A pool cleaner moves because something slams shut one of two 29 mm bore pipes, then the other, about four times a second, moved only by 4 m³/h of gritty water; this part does the shutting. Measured from its pivot, it lies loose in a notch of 7.5 mm radius between two flat seats, each 7.2 mm from the pivot and 23 degrees off the centre line; the ports in them are about 25 mm wide and end 67 mm down the seat. The chamber is 29 mm wide at the pivot and 30.6 mm at 70 mm from it, and two stops wait 73 mm away to catch the part at its outer edges when the pump is off. The gap on the open side has to be tighter than the pipe's bore, or the part stays put. We need 30,000 a year.

A wedge with a round apex does it without a pin. Its faces stand 30 degrees apart, which leaves 16 degrees of swing between the seats. At its end it is 50 mm thick, and the open gap is 19.5 x 30.6 mm: 597 mm² against 660 mm² in the pipe. The water therefore runs faster beside the wedge than in the pipe and draws it across.

The 7.2 mm apex radius matches the seats' offset, so the faces lie flat on them. The faces run nearly 70 mm and cover the ports. The end is an arc round the pivot, 3 mm clear of the stops, so it closes no gap on grit. The sides taper from 29.4 mm at the end to 27 at the apex, and the side gaps open from 0.6 to 1 mm with the flow.

Hard TPU takes the knocks and the sand. It is injection moulded and cored from both sides, leaving walls and a middle web of about 4.6 mm, with one cross rib.

CAD program (CadQuery, mm):

```python
"""Flapper."""

from math import cos, radians, sin, sqrt, tan
import cadquery as cq

DRAFT = 1  # degrees, in the pockets; the faces that meet the seats have none, so that they lie flat
FAR = 150  # reach of a cutter that runs clear of its piece
VEE_ANGLE = 23  # each seat against the tubes
SEAT_R = 7.2  # from the pivot to each seat
SWING = 16  # the open gap is narrower than a tube's bore: the water is fastest there, and its suction draws the flapper off the other seat
FLAPPER_REACH = 70  # its end is an arc round the pivot, so that it closes no wedge on grit
FLAPPER_HALF, FLAPPER_TAPER = 14.7, 0.9  # at that end; the side gaps widen from 0.6 to 1 with the flow
FLAPPER_WALL, FLAPPER_RIB_Z = 4.6, -40
FLAPPER_ANGLE = VEE_ANGLE - SWING / 2  # each face against the middle plane


def slope(angle):
    return tan(radians(angle))


def flapper_points(inset=0):
    """The ends of the round apex and of the end arc, on the +x side, and the radii of both."""
    angle, radius, reach = radians(FLAPPER_ANGLE), SEAT_R - inset, FLAPPER_REACH - inset
    face = sqrt(reach**2 - radius**2)
    x, z = radius * cos(angle), radius * sin(angle)
    corner_x, corner_z = x + face * sin(angle), z - face * cos(angle)
    return x, z, corner_x, corner_z, radius, reach


def flapper_blank():
    """A wedge with a round apex and an arc for its end, hanging down from its pivot."""
    x, z, corner_x, corner_z, radius, reach = flapper_points()
    return (
        cq.Workplane("XZ")
        .moveTo(-x, z)
        .threePointArc((0, radius), (x, z))
        .lineTo(corner_x, corner_z)
        .threePointArc((0, -reach), (-corner_x, corner_z))
        .close()
        .extrude(FLAPPER_HALF + 1, both=True)
    )


def flapper_pockets():
    """The pockets of the +y side, above and below the rib."""
    x, z, corner_x, corner_z, radius, reach = flapper_points(FLAPPER_WALL)
    top = FLAPPER_RIB_Z + FLAPPER_WALL * 0.3
    bottom = FLAPPER_RIB_Z - FLAPPER_WALL * 0.3
    top_x = x + (z - top) * slope(FLAPPER_ANGLE)
    bottom_x = x + (z - bottom) * slope(FLAPPER_ANGLE)
    depth = FLAPPER_HALF + 1 - FLAPPER_WALL / 2
    plane = cq.Workplane("XZ", origin=(0, FLAPPER_HALF + 1, 0))
    upper = (
        plane.moveTo(-x, z)
        .threePointArc((0, radius), (x, z))
        .lineTo(top_x, top)
        .lineTo(-top_x, top)
        .close()
        .extrude(depth, taper=DRAFT)
    )
    lower = (
        cq.Workplane("XZ", origin=(0, FLAPPER_HALF + 1, 0))
        .moveTo(-bottom_x, bottom)
        .lineTo(bottom_x, bottom)
        .lineTo(corner_x, corner_z)
        .threePointArc((0, -reach), (-corner_x, corner_z))
        .close()
        .extrude(depth, taper=DRAFT)
    )
    return upper, lower


def flapper_sides():
    """The room between the two tapered sides."""
    low = FLAPPER_HALF + (FAR - FLAPPER_REACH) * slope(FLAPPER_TAPER)
    high = FLAPPER_HALF - (FAR + FLAPPER_REACH) * slope(FLAPPER_TAPER)
    return (
        cq.Workplane("YZ")
        .polyline([(-low, -FAR), (low, -FAR), (high, FAR), (-high, FAR)])
        .close()
        .extrude(FAR, both=True)
    )


def make_flapper():
    flapper = flapper_blank().intersect(flapper_sides())
    for pocket in flapper_pockets():
        flapper = flapper.cut(pocket).cut(pocket.mirror("XZ"))
    return flapper


result = make_flapper()
```
